Low down in each side of a gluing machine's frame, a member ties the front leg to the rear leg, 1,273 mm apart face to face. All positions run from the front leg's face. A 40 mm square post stands on it at 1,044 mm and brings down 1 kN. A removable cross member meets its inner face with two M8 threads at 362 and 454 mm, and these screws are driven from outside before the side wall goes on. The wall's M6 screws pass right through at 130 and 850 mm and must not crush the member. Dry workshop, 80 pieces a year.

With the post's 1 kN at 1,044 mm of a 1,273 mm span, the bending moment is 1,000 x 1.044 x 0.229 / 1.273 = 188 N m. A 40 x 40 x 3 tube in S235 has a section modulus of 4.66 cm³, so it sees 40 MPa, and it matches the post's width for welding.

The cross member's screws need different holes in the two walls. The inner wall has 9 mm, on which the M8 head bears; the outer has 16 mm, which lets the 13 mm head and its key through. Only one 3 mm wall is clamped, so nothing is crushed.

The wall's M6 screws do cross the whole tube. There, 12.1 mm holes through both walls take welded sleeves. The tube is sawn to length and drilled in a jig.

The part in OpenSCAD (millimetres):

```openscad
// Side sill. The front leg's face is at y = -630, and y runs to the rear; +x is the outer side.

$fn = 96;

CLEAR_8 = 9;
TUBE = 40;
TUBE_WALL = 3;
HALF = TUBE / 2;
FRONT_LEG_Y = -650;
REAR_LEG_Y = 663;
SKIN_YS = [-500, 220];
SLEEVE_HOLE = 12.1;
CROSS_Y = -222;
CROSS_BOLT = 46;
eps = 0.01;

// Holes at these y, drilled inwards from the outer face.
module drill(ys, d, depth) {
    for (y = ys)
        translate([HALF - depth - eps, y, 0])
            rotate([0, 90, 0])
                cylinder(d = d, h = depth + 2 * eps);
}

module rounded_rectangle(w, h, r) {
    offset(r = r)
        square([w - 2 * r, h - 2 * r], center = true);
}

// Hollow section to EN 10219, along y.
module tube(ends, w = TUBE, h = TUBE, wall = TUBE_WALL) {
    translate([0, ends[0], 0])
        rotate([-90, 0, 0])
            linear_extrude(height = ends[1] - ends[0])
                difference() {
                    rounded_rectangle(w, h, 2 * wall);
                    rounded_rectangle(w - 2 * wall, h - 2 * wall, wall);
                }
}

bolts = [for (s = [-1, 1]) CROSS_Y + s * CROSS_BOLT];

difference() {
    tube([FRONT_LEG_Y + HALF, REAR_LEG_Y - HALF]);
    drill(SKIN_YS, SLEEVE_HOLE, TUBE);
    drill(bolts, CLEAR_8, TUBE);
    drill(bolts, 16, TUBE_WALL);
}
```
